This compound gear takes the drive from a motor's worm and hands it to a larger gear beside it. The worm must turn 72 times for one turn of that gear.

Datum: its own axis, a fixed 3 mm steel dowel, with z = 0 on a thrust washer. A housing boss above it stands at z 13.3. The brass worm has one start, module 0.6 and a pitch diameter of 7.2 mm, where its grooves are 1.05 mm wide; its axis is horizontal, 14.4 mm from the dowel, at z 10.2. The driven gear has 24 teeth, module 0.8, 20°, from z 4.2 to 8.4. Its axis is 14.64 mm away, and above its teeth rises a hub of about 5.5 mm diameter. Tooth force on that gear is 17 N, 24 N in a jam. The worm turns at 5,200 rpm, greased. We need 3,000 a year.

Seventy-two to one splits into 36 at the worm and 24:12 at the next mesh. Thirty-six teeth of module 0.6 give a 21.6 mm pitch circle, which fits the 14.4 mm distance. They are straight, though the worm's lead angle is 4.8°: 0.88 mm thick, they need 0.95 mm to stand askew in its grooves, and have 1.05 mm.

The 12-tooth pinion would be undercut at standard height: that needs a shift of (17 − 12) / 17 = 0.29 module. It gets 0.3, which also makes up the 14.64 mm distance, and rounded roots for the load. It runs from z 3.7 to 9, past both ends of its mate's face.

The worm teeth overlap the driven gear in plan, so they sit above it, from z 9 to 12, with 0.6 mm between. They also pass beside its hub.

Acetal suits a fast brass worm. Both gears are one moulding, so no joint carries torque. The bore is 3.2 mm, and the hubs run from the washer to z 12.8, which leaves 0.5 mm of end play.

CAD program (CadQuery, mm):

```python
"""Worm wheel, about its own axis. Heights are the machine's: the brief's z = 0, on the washer, is z = 160 here."""

from math import acos, cos, degrees, hypot, pi, radians, sin, tan
import cadquery as cq

DRAFT = 1
FINE_DRAFT = 0.6
RUN, END_PLAY = 0.2, 0.5  # on a running diameter, and along it
STEP_MODULE, STEP_TEETH, STEP_PINION_TEETH = 0.8, 24, 12
STEP_PINION_SHIFT = 0.3
ROOT_FILLET = 0.3
WORM_MODULE = 0.6
WORM_WHEEL_TEETH = 36
WORM_WHEEL_ANGLE = 35
GEAR_Z = 160
GEAR_W = 4.2
HUB_TOP = 172.8
GEAR_PIN = (3, 20)
STEP_TOP = GEAR_Z + 2 * GEAR_W
WORM_WHEEL_W = 3
WORM_WHEEL_Z = STEP_TOP + END_PLAY + 0.1
PINION_Z = GEAR_Z + GEAR_W - 0.5
LEAD = 0.3


def polar(r, angle):
    return r * cos(radians(angle)), r * sin(radians(angle))


def slope(angle):
    return tan(radians(angle))


def gear(module, teeth, z0, z1, shift=0, root_fillet=0):
    """Involute teeth, 20 degrees, one of them on +x; each is thinned by 0.1 module for backlash."""
    pitch_r = module * teeth / 2
    base_r, tip_r, root_r = pitch_r * cos(radians(20)), pitch_r + (1 + shift) * module, pitch_r - (1.25 - shift) * module

    def roll(q):
        return tan(acos(base_r / q)) - acos(base_r / q)

    def half(r):
        return degrees((pi / 2 - 0.1 + 2 * shift * slope(20)) / teeth + roll(pitch_r) - roll(max(r, base_r)))

    low_r = max(root_r, base_r)
    mid_r = (low_r + tip_r) / 2
    profile = cq.Workplane("XY", origin=(0, 0, z0))
    for k in range(teeth):
        a = 360 * k / teeth
        root = polar(root_r, a - half(root_r))
        profile = profile.lineTo(*root) if k else profile.moveTo(*root)
        if low_r > root_r:
            profile = profile.lineTo(*polar(low_r, a - half(low_r)))
        profile = (
            profile.threePointArc(polar(mid_r, a - half(mid_r)), polar(tip_r, a - half(tip_r)))
            .lineTo(*polar(tip_r, a + half(tip_r)))
            .threePointArc(polar(mid_r, a + half(mid_r)), polar(low_r, a + half(low_r)))
        )
        if low_r > root_r:
            profile = profile.lineTo(*polar(root_r, a + half(root_r)))
    body = profile.close().extrude(z1 - z0)
    if root_fillet:
        body = (
            body.edges("|Z")
            .filter(lambda e: hypot(e.Center().x, e.Center().y) < root_r + 0.01)
            .fillet(root_fillet * module)
        )
    return body


def meshed(turn, teeth, toward, other_teeth):
    """The turn of a gear that lies in the direction toward from its mate, so that tooth meets gap."""
    return toward + 180 - 180 / other_teeth + (toward - turn) * teeth / other_teeth


STEP_PINION_TURN = meshed(0, STEP_TEETH, WORM_WHEEL_ANGLE, STEP_PINION_TEETH)

worm_teeth = gear(WORM_MODULE, WORM_WHEEL_TEETH, WORM_WHEEL_Z, WORM_WHEEL_Z + WORM_WHEEL_W)
pinion = gear(
    STEP_MODULE, STEP_PINION_TEETH, PINION_Z, WORM_WHEEL_Z, STEP_PINION_SHIFT, ROOT_FILLET
).rotate((0, 0, 0), (0, 0, 1), STEP_PINION_TURN)

# drafted round bosses, below the pinion and above the wheel
foot = cq.Workplane("XY", origin=(0, 0, PINION_Z)).circle(5.8 / 2).extrude(GEAR_Z - PINION_Z, taper=DRAFT)
hub_h = HUB_TOP - WORM_WHEEL_Z
hub = (
    cq.Workplane("XY", origin=(0, 0, WORM_WHEEL_Z))
    .circle(5.6 / 2 + hub_h * slope(FINE_DRAFT))
    .extrude(hub_h, taper=FINE_DRAFT)
)

# the bore, with a lead-in at its lower end
wheel = (
    worm_teeth.union(pinion)
    .union(foot)
    .union(hub)
    .faces("<Z")
    .workplane(origin=(0, 0, GEAR_Z))
    .hole(GEAR_PIN[0] + RUN)
    .faces("<Z")
    .edges(cq.selectors.RadiusNthSelector(0))
    .chamfer(LEAD)
)

result = wheel
```
